Two curved side rails of a show carriage have to stay parallel and upright. Their facing sides are flat steel, 1160 mm apart, and at least 150 mm deep where this piece goes, once near the rear axle and once near the front one. It spans straight across between them. A storm on the body's side can send up to 5 kN along it from one rail to the other, and people climbing on one rail try to lean it over. It is out of sight under the carriage but gets spray and road dirt. We need 6 a year.

I use mild steel box tube, 60 x 60 x 4 mm, sawn square to 1160 mm and welded all round to both rails. The push of 5 kN is only about 6 MPa in its 855 mm² or so. What decides the section is the leaning of the rails: a 60 mm square end gives each joint a weld on four sides, well spread, and a closed tube resists twist as well as bending.

The end also sits wholly on the rail's flat side, with at least 40 mm to spare above and below, so the torch gets round it. Square ends need no mitre and no fitting. The piece has no holes, and the end welds close it against spray. It is painted with the chassis.

The model, in CadQuery:

```python
"""Cross member."""

import cadquery as cq

RAIL_Y, CHEEK_T = 610, 5
STRIP = (4, 50)
CROSS_MEMBER = (60, 60, 4)
CROSS_MEMBER_L = 2 * (RAIL_Y - CHEEK_T) - STRIP[1]


def box_section(width, height, wall, length):
    bore = (
        cq.Workplane("XY")
        .box(width - 2 * wall, height - 2 * wall, length)
        .edges("|Z")
        .fillet(wall)
    )
    return (
        cq.Workplane("XY")
        .box(width, height, length)
        .edges("|Z")
        .fillet(2 * wall)
        .cut(bore)
    )


result = box_section(*CROSS_MEMBER, CROSS_MEMBER_L)
```
